When a robot's vertical slide overruns, something soft has to stop it at each end. The slide and its load, 3.2 kg, arrive at up to 1.2 m/s with the drive perhaps still pushing 567 N, and metal parts meet 5 mm after first contact. Each stop sits on a flat lug with a 6 mm through hole, 17.5 mm deep or more; with that hole as datum, the slide's flat foot touches first 9 mm from the lug and covers −9 to 8.5 mm one way and −9 to 7 the other, while walls leave 21 mm the first way and the lug ends at −5.25 the other. Two per robot make 600 a year, used in dry halls.

The slide brings 0.5 x 3.2 x 1.2² = 2.3 J, and a drive that keeps pushing adds 567 N x 5 mm = 2.8 J. The motor's own inertia comes on top, so I use nearly all the area that the foot covers and the lug supports evenly round the hole: a flat pad of 17 x 10.5 mm. Its height is the 9 mm available, of which it may give 5.

Urethane of about 90 Shore A takes repeated blows and springs back. Under the drive's steady push it sees 567 / 178 = 3.2 MPa. Whether it stops a full-speed overrun within 5 mm has to be tested.

A stem, 6.3 mm across and 8 long, is pressed into the 6 mm hole. It holds by its own squeeze, so there is no screw head for the foot to strike. A 0.5 mm chamfer starts it in the hole.

For 600 a year I mill pad and stem in one piece from plate, stem first, and save a mould.

The model, in FreeCAD:

```python
"""Buffer. A flat pad whose stem is pressed into its lug; z = 0 is its seat."""

import FreeCAD as App
import Part
from FreeCAD import Vector

LEAD_IN = 0.5
RAIL_X = 39
GUARD_PLAY = 1
FOOT_X = RAIL_X - GUARD_PLAY
BUFFER_X = (21, FOOT_X)
BUFFER_Y = (0, 10.5)
BUFFER_T = 9
STEM_D = 6.3
STEM_L = 8

length = BUFFER_X[1] - BUFFER_X[0]
width = BUFFER_Y[1] - BUFFER_Y[0]

pad = Part.makeBox(length, width, BUFFER_T, Vector(-length / 2, -width / 2, 0))
pad = pad.makeFillet(1, [e for e in pad.Edges if e.BoundBox.ZLength > BUFFER_T / 2])

stem = Part.makeCylinder(STEM_D / 2, STEM_L, Vector(0, 0, -STEM_L))
stem = stem.makeChamfer(LEAD_IN, [e for e in stem.Edges if abs(e.CenterOfMass.z + STEM_L) < 0.001])

result = pad.fuse(stem).removeSplitter()
Part.show(result)
```
